- The finger pull that lifts the glass lid of a table-top plant case.
- Datum: the axis and middle of a brass tube, 12 mm long with a 1.9 mm bore and 2.5 mm outside, fixed along the lid's free edge.
- The pull must turn freely in this tube through about 250°, and not come out.
- With the lid shut it hangs in front of a wall. An ornamental wire there starts 17.6 mm below the axis.
- It needs room for a fingertip.
- Worst load: a 20 N tug square to the axis. Lifting the lid takes under 1 N.
- The tube is loose during assembly, and can be slid on first.
- Dry side of a damp case; handled daily.
- One per case, 20,000 a year.

A closed ring could not enter the tube, so this is a D-shaped ring whose two ends meet inside it. One end goes in 8 mm and the other 3 mm, with 1 mm between them. The tube slides on the long end, and the short end is eased in after it.

The wire is 1.6 mm C260 brass, bent on a CNC wire former, and has 0.3 mm of play in the bore. The bow's centreline radius is 9 mm. That leaves about 12 mm under the tube for a fingertip, and the ring's lower edge hangs at most 15.1 mm below the axis, play included, clear of the ornament.

At 20 N each mouth of the tube takes 10 N, 6 mm from the bow's middle, so the bow bends with about 10 x 6 = 60 N·mm. Over a section modulus of 0.40 mm³ that is about 150 MPa, close to the yield of soft brass, so the pull is to be tested.

The part in OpenSCAD (millimetres):

```openscad
// Pull ring.

$fn = 96;
eps = 0.01;  // overlap of the wire's segments, in mm or degrees

ROD = 1.6;  // wire and its tightest bend
ROD_R = 1.6;
SLEEVE = 12;
SLEEVE_PLAY = 0.5;
RING_R = 9;
RING_STUB = 3;  // its short end, inside the sleeve
SPLIT = 1;  // between the wire's ends inside a sleeve
STRAIGHT = SLEEVE / 2 + SLEEVE_PLAY;

stub = SLEEVE / 2 - RING_STUB;
d = ROD;

// Straight wire along the x axis.
module rod(from, to) {
    translate([from, 0, 0])
        rotate([0, 90, 0])
            cylinder(d = d, h = to - from);
}

// Wire bent around the z axis, counterclockwise between two angles.
module bend(r, from, to) {
    rotate([0, 0, from])
        rotate_extrude(angle = to - from)
            translate([r, 0])
                circle(d = d);
}

// A D-ring, hanging toward -y from its pivot on the x axis, with one long end and one short.
module pull_ring() {
    corner = asin(STRAIGHT / (RING_R - ROD_R));
    y = -ROD_R * (1 - cos(corner));

    rod(stub, STRAIGHT + eps);
    rod(-STRAIGHT - eps, stub - SPLIT);

    for (side = [0, 1])
        mirror([side, 0, 0])
            translate([STRAIGHT, -ROD_R, 0])
                bend(ROD_R, 90 - corner, 90);

    translate([0, y - RING_R * cos(corner), 0])
        bend(RING_R, 90 + corner - eps, 450 - corner + eps);
}

pull_ring();
```
